Six cables and an air tube rise through the middle of a robot's base and twist by 170° each way above a clamp. Design what holds that clamp, so that neither twist nor weight reaches the plugs below.

It hangs from a milled pad under an iron deck. Take the pad's face as height zero and the clamp's seat as the upright zero plane. The pad is 32 mm wide and runs from 2 to 40 mm out from that plane. It has two M5 threads, 8 mm deep, 14 and 28 mm out. The bought clamp stands on the same side, centred 80 mm below the pad. Its foot is 60 mm high and 20 mm wide, with two M5 screws 46 mm apart, one above the other. They are driven from the pad's side, and nothing behind the seat can be reached.

Allow for a 100 N tug on the cables. The room is dry. Quantity: 400 a year.

The clamp can be reached from one side only, so its screws need threads in the part itself, not nuts. A single angle of 4 mm S235 does this: an M5 thread through 4 mm has five pitches.

The upright leg is 112 mm long and covers the clamp's foot, which ends 110 mm below the pad. The short leg reaches 37 mm out, 9 mm past the second pad screw. A width of 28 mm stays on the 32 mm pad and carries the 20 mm clamp.

A 100 N tug square to the upright leg acts 78 mm below the middle of the short one. At the first pad hole, the weakest section, that gives 7,800 N mm / (22.5 × 4² / 6) = 130 N/mm², under the steel's 235.

The blank is laser cut, bent once at an inside radius of 4 mm, drilled and tapped. Tumbling takes the edges off near the cables, and zinc prevents rust.

The part in CadQuery (millimetres):

```python
"""Harness bracket, drawn upside down: z = 0 is the pad's face and +Z points down from it; x = 0 is the clamp's seat, and pad and clamp lie toward -X."""

import cadquery as cq

CLEAR = {3: 3.4, 4: 4.5, 5: 5.5, 6: 6.6, 8: 9, 10: 11, 16: 18}

CLAMP_L = 60
CLAMP_SPAN = 46
BRACKET_SCREWS = (14, 28)
BRACKET_T, BRACKET_R, BRACKET_W, BRACKET_TOE, CLAMP_DROP = 4, 4, 28, 37, 80
BRACKET_L = CLAMP_DROP + CLAMP_L / 2 + 2
BRACKET_HOLES = [(-x, 0) for x in BRACKET_SCREWS]
BASE_CLAMP_THREADS = [(0, CLAMP_DROP - CLAMP_SPAN / 2), (0, CLAMP_DROP + CLAMP_SPAN / 2)]
THREAD_M = 5

angle = [(-BRACKET_TOE, 0), (BRACKET_T, 0), (BRACKET_T, BRACKET_L), (0, BRACKET_L), (0, BRACKET_T), (-BRACKET_TOE, BRACKET_T)]
bracket = cq.Workplane("XZ").polyline(angle).close().extrude(BRACKET_W / 2, both=True)
for index, radius in ((1, BRACKET_R + BRACKET_T), (4, BRACKET_R)):
    x, z = angle[index]
    bracket = bracket.edges("|Y").edges(cq.selectors.NearestToPointSelector((x, 0, z))).fillet(radius)

bracket = (
    bracket
    .copyWorkplane(cq.Workplane("XY"))
    .pushPoints(BRACKET_HOLES)
    .circle(CLEAR[5] / 2)
    .cutBlind(BRACKET_T)
    .copyWorkplane(cq.Workplane("YZ"))
    .pushPoints(BASE_CLAMP_THREADS)
    .circle(THREAD_M / 2)
    .cutBlind(BRACKET_T)
)

result = bracket
```
